- A robot's head nods on a servo at one side and a small bearing at the other. This part joins the bearing side to the face plate and also limits the nod.
- Datum: middle of the tilt axis, x; x left, y rear, z up.
- Bearing: its 8 mm sleeve ends square at x -28; an M4 screw comes through it and stands out 4 mm.
- Face plate: back at y -58; M3 screws at x -16.25, z 25 and 47, standing out 4 mm.
- The neck has a fixed 4 mm pin parallel to x, at z -20, from x -38 to -26. The head must stop on it at 17° both ways.
- The neck's hollow ball round the datum is 119 mm inside, with its open rim at z -4.
- Load on the pin: 5.9 N m at servo stall, or 295 N.
- 30 a year; clean indoor air.

I let the bracket do both jobs: its cheek already passes the pin, so a notch there makes the stop without another piece. It is 2 mm 5052 sheet, laser cut, with one bend between cheek and web.

The notch opens downward round the pin. Its flanks lean 17° and are offset by the pin's radius, so at the end of the nod the pin meets a flat flank instead of a corner. At the notch's root 11 mm of metal remains on each side. At 295 N, acting 4 mm below the notch's root, that is 295 × 4 / 40 = 30 MPa.

The cheek reaches down to z -25 to enclose the pin, but only within y ±18, well inside the neck's ball. Toward the web the lower edge rises to z 17 and so clears the rim when the head tips.

A 5.4 mm hole on the axis takes an M4 clinch nut for the sleeve's screw. Two of 4.2 mm take M3 nuts for the face plate.

The part in build123d (millimetres):

```python
"""Idler bracket. The flanks of its notch meet the neck's pin, which stops the tilt."""

from math import cos, radians, tan
from build123d import *

X, Y, Z = Vector(1, 0, 0), Vector(0, 1, 0), Vector(0, 0, 1)


def grid(dx, dy, x=0, y=0):
    """The four corners of a hole pattern dx by dy about (x, y)."""
    return [(x + i * dx / 2, y + j * dy / 2) for i in (1, -1) for j in (-1, 1)]


CLINCH_HOLE, SMALL_CLINCH_HOLE = 5.4, 4.2  # for self-clinching nuts M4 and M3
SHEET = 2
BEND_R = 2.5
TILT_RANGE = 15
FRAME_LEFT = 15.5
FRAME_RIGHT = -28
FRAME_TOP = 55
FACE_Y = -60
FACE_LOW = 17
FACE_SCREWS = grid(20, 22, (FRAME_LEFT + FRAME_RIGHT) / 2, 36)
TILT_STOP, TILT_STOP_R, TILT_PIN = TILT_RANGE + 2, 20, (4, 12)


def rods(starts, way, d, length, mode=Mode.ADD):
    add([Solid.make_cylinder(d / 2, length, Plane(Vector(start), z_dir=way)) for start in starts], mode=mode)


def holes(starts, way, d, depth):
    rods(starts, way, d, depth, Mode.SUBTRACT)


def on_y(y, points):
    return [(x, y, z) for x, z in points]


def plane_x(x):
    """Sketches on it are in (y, z), and extrude toward +x."""
    return Plane.YZ.offset(x)


def outline(corners, plane=Plane.XY):
    """A face through corners (u, v), or (u, v, radius) where the corner is round."""
    face = Face(Wire.make_polygon([corner[:2] for corner in corners]))
    for u, v, radius in (corner for corner in corners if len(corner) == 3):
        face = face.fillet_2d(radius, [face.vertices().sort_by_distance((u, v, 0))[0]])
    return plane * (face if face.normal_at().Z > 0 else -face)


def bent(path, plane, t=SHEET, radius=BEND_R):
    """The section of a bent strip: path runs along one face, and the metal lies to its left."""
    points = [Vector(p) for p in path]
    ways = [(b - a).normalized() for a, b in zip(points, points[1:])]
    near, far = [], []
    for p, a, b in zip(points, ways[:1] + ways, ways + ways[-1:]):
        q, turn = p + Z.cross(a + b) * (t / (1 + a.dot(b))), a.cross(b).Z
        radii = [(), ()] if abs(turn) < 1e-6 else [(radius + t,), (radius,)][::1 if turn > 0 else -1]
        near.append((p.X, p.Y, *radii[0]))
        far.append((q.X, q.Y, *radii[1]))
    return outline(near + far[::-1], plane)


FRAME_WEB, FRAME_MIDDLE = FACE_Y + SHEET, (FRAME_LEFT + FRAME_RIGHT) / 2


def head_cheek(path, low, top):
    """An angle that reaches from the face plate's back to the tilt axis, which is x."""
    extrude(bent(path, Plane.XY.offset(-30)), 100)
    extrude(outline([(FRAME_WEB - 1, FACE_LOW), (-18, FACE_LOW, 4), (-18, low, 3), (18, low, 3), (18, top, 10), (-30, FRAME_TOP, 10), (FRAME_WEB - 1, FRAME_TOP)], plane_x(-40)), 80, mode=Mode.INTERSECT)
    holes(on_y(FRAME_WEB, FACE_SCREWS), Y, SMALL_CLINCH_HOLE, SHEET)


flank = [(depth * tan(radians(TILT_STOP)) + TILT_PIN[0] / 2 / cos(radians(TILT_STOP)), -depth) for depth in (TILT_STOP_R - 4, TILT_STOP_R + 10)]
with BuildPart() as bracket:
    head_cheek([(FRAME_RIGHT, 20), (FRAME_RIGHT, FRAME_WEB), (FRAME_MIDDLE - 2, FRAME_WEB)], -TILT_STOP_R - 5, 14)
    holes([(FRAME_RIGHT, 0, 0)], X, CLINCH_HOLE, SHEET)
    notch = [(*flank[0], 1.5), flank[1]]
    extrude(outline(notch + [(-y, *rest) for y, *rest in notch[::-1]], plane_x(FRAME_RIGHT)), SHEET, mode=Mode.SUBTRACT)

result = bracket.part
```
